Under each rear rotor pair of a spraying drone hangs an atomizer. A fixed stem carries it through the hollow shaft of the lower motor. Sixty thousand stems a year.

Datum: midpoint between the two motors, z up along their axis.

- The motor mount has an M18 x 1 thread from z = -45 to -28, then a 17 mm bore up to a seat at z = -26 with a 15 mm opening.
- The shaft turns round the stem with a 20 mm bore, from -50 to -114.5. The blade clamp follows with 21 mm holes, to -135.
- The atomizer's rubber neck has an 18.1 mm bore, starts at -142 and is bonded to the stem. Two beads in it, 2.8 mm high, stand in to 16.6 mm at -160. The next tube in the neck starts at -185.
- A 9 mm hose and a 3.6 mm lead pass inside.

The atomizer weighs under 0.5 kg; allow 100 N sideways at the stem's foot. Spray reaches everything.

Hose and lead side by side need 12.6 mm, so the bore is 13 mm. The thread sets the outside at 18 mm, which leaves 1 mm all round inside the turning shaft.

That gap must survive a knock. The tube's second moment is about 3,750 mm⁴. With 100 N at the foot it bends about 0.1 mm at the shaft's lower end.

The stem is 141 mm long, from -26 to -167. Its 16.7 mm nose passes the 17 mm bore and lands on the seat, so it screws home to a fixed depth. The neck gets 25 mm to hold, and 18 mm stay free above the next tube for the rubber to flex.

A groove, 3 mm wide and 16.4 mm across its floor, takes the beads. A 3 mm hole in one wall at -140 takes a hook spanner, below the blade clamp where a hand can reach.

It is turned from 6061-T6 tube and anodised against the spray.

The part in OpenSCAD (millimetres):

```openscad
// Lance stem.

$fn = 96;

eps = 1;
STEM_D = 18;
STEM_BORE = 13;
STEM_TOP = -26;
STEM_NOSE = [16.7, 3];
STEM_END = -167;
NECK_TOP = -142;
NECK_BEADS = [-160, -192];
NECK_GROOVE = [16.4, 3];
STEM_HOLE = [3, 3];  // diameter and depth, for a hook spanner


// Outside of the fixed tube that passes through the lower rotor, from its top down.
function stem_profile() =
    let (r = STEM_D / 2, nose = STEM_NOSE[0] / 2, start = STEM_TOP - STEM_NOSE[1], foot = STEM_END)
    [[nose, STEM_TOP], [nose, start + r - nose], [r, start], [r, foot + 0.5], [r - 0.5, foot]];

module stem_hole() {
    translate([0, STEM_D / 2 + eps, NECK_TOP + 2])
        rotate([90, 0, 0])
            cylinder(d = STEM_HOLE[0], h = STEM_HOLE[1] + eps);
}

module neck_groove(z) {
    floor_d = NECK_GROOVE[0];
    width = NECK_GROOVE[1];
    rotate_extrude()
        translate([floor_d / 2, z - width / 2])
            square([STEM_D - floor_d / 2, width]);
}

difference() {
    rotate_extrude()
        polygon(concat(
            [[STEM_BORE / 2, STEM_TOP]],
            stem_profile(),
            [[STEM_BORE / 2, STEM_END]]
        ));
    stem_hole();
    neck_groove(NECK_BEADS[0]);
}
```
